- Block under a 3 mm boat deck that spreads the moments of mast and keel into the sheet.
- Datum: the middle of the pattern of four M5 studs that hang from the deck at (±32, ±12) mm; x forward, y to port.
- Mast socket: a 16.06 mm spigot, 11.5 mm long, enters from above at (-16, 0) and must hold without a screw. Water drains through its middle.
- Keel: an M8 bolt passes at (4, 0) and draws a 28 mm round face up against the block.
- Keep clear of a plug opening whose edge is at x = -46, and a cable grommet whose edge is at y = -24.
- The mast brings up to 39 N m in any direction; the keel 17 N m with the boat on its side.
- Salt water. 100 needed yearly.

The spigot decides the thickness. To hold by its fit alone it needs full length in metal, so the block is 12 mm thick. The 16 mm seat is reamed for 0.06 mm of interference, with a 0.4 mm lead-in, and is masked when the rest is anodised.

The plug opening and the grommet set the outline: 80 × 40 mm stops 6 mm short of one and 4 mm short of the other. That makes it a piece of 6061-T6 flat bar, sawn and drilled in a jig, with no milling.

The keel bolt gets a 9 mm hole and the studs 5.5 mm. Between the mast's seat and the bolt hole 20 - 8 - 4.5 = 7.5 mm of metal remains. Sideways, 39 N m over the studs' 24 mm spacing is about 810 N a stud, if the keel bolt gives no help.

CAD program (FreeCAD, mm):

```python
"""Deck doubler."""

import FreeCAD as App
import Part
from FreeCAD import Vector

SIDES = (-1, 1)  # starboard, port
CLEAR = {3: 3.4, 4: 4.5, 5: 5.5, 6: 6.6, 8: 9}  # ISO 273 clearance holes
LEAD_IN = 0.4  # chamfer at the mouth of a bore
BEAM_X = 4
DOUBLER_L, DOUBLER_W, DOUBLER_T, DOUBLER_STUD_PITCH = 80, 40, 12, (64, 24)
MAST_X = -16
STEP_D = 16


def corners(x, y):
    return [(i * x, j * y) for i in SIDES for j in SIDES]


DOUBLER_STUDS = corners(DOUBLER_STUD_PITCH[0] / 2, DOUBLER_STUD_PITCH[1] / 2)

doubler = Part.makeBox(
    DOUBLER_L, DOUBLER_W, DOUBLER_T, Vector(-DOUBLER_L / 2, -DOUBLER_W / 2, 0)
)

# 90 degree countersink: the cone is as deep as its mouth radius
sink_r = STEP_D / 2 + LEAD_IN
doubler = doubler.cut(Part.makeCylinder(STEP_D / 2, DOUBLER_T, Vector(MAST_X, 0, 0)))
doubler = doubler.cut(
    Part.makeCone(0, sink_r, sink_r, Vector(MAST_X, 0, DOUBLER_T - sink_r))
)

for d, places in ((8, [(BEAM_X, 0)]), (5, DOUBLER_STUDS)):
    for x, y in places:
        doubler = doubler.cut(Part.makeCylinder(CLEAR[d] / 2, DOUBLER_T, Vector(x, y, 0)))

result = doubler
Part.show(result)
```
